Between a drone's aluminium deck and its two battery packs there must be a soft layer that stops the packs from chafing and creeping. All sizes are from the deck's centre, x across and y aft.

- Packs: each 65 x 210 mm, side by side with 1 mm between them; 5.2 kg together, pressing with up to 105 N in flight.
- Deck windows that must stay open for plugs: two of 54 x 64 mm at (±33, 0) and two of 76 x 58 mm at (0, ±73), with 6 mm corners.
- Strap slots begin at x=±65.5.
- End stops stand at y=±106.
- Flush screw heads lie in the deck at (±46.7, ±70).
- Temperature and damp as outdoors. Yearly need: 200.

Rubber grips both the deck and the packs' wrapping, and EPDM stands weather and damp. At 1 mm it covers the flush screw heads and adds little height or mass.

I make it one frame and not separate strips: a single piece places itself by the windows and is stuck down in one go. It is cut from self-adhesive sheet, which needs only a simple knife.

The outline is 130 x 211 mm. That stays 0.5 mm clear of the strap slots and of the end stops, and supports the packs to their ends. The four deck windows are repeated in full, so no rubber hangs over an opening where a plug could catch it. The narrowest bands left are 5 mm at the sides and 3.5 mm at the ends. The cost is that the pad must be peeled back to reach the four screws under it.

The model, in build123d:

```python
"""Battery pad."""

from build123d import *

DECK_WINDOWS = [(-33, 0, 54, 64), (33, 0, 54, 64), (0, -73, 76, 58), (0, 73, 76, 58)]       # x, y, wide, long
WINDOW_R = 6
BATTERY = (65, 210, 88)
PAD_T = 1


def deck_windows():
    with BuildSketch() as sketch:
        for x, y, wide, long in DECK_WINDOWS:
            with Locations((x, y)):
                RectangleRounded(wide, long, WINDOW_R)
    return sketch.sketch


with BuildPart() as part:
    with BuildSketch():
        RectangleRounded(2 * BATTERY[0], BATTERY[1] + 1, WINDOW_R)
        add(deck_windows(), mode=Mode.SUBTRACT)
    extrude(amount=PAD_T)

result = part.part
```
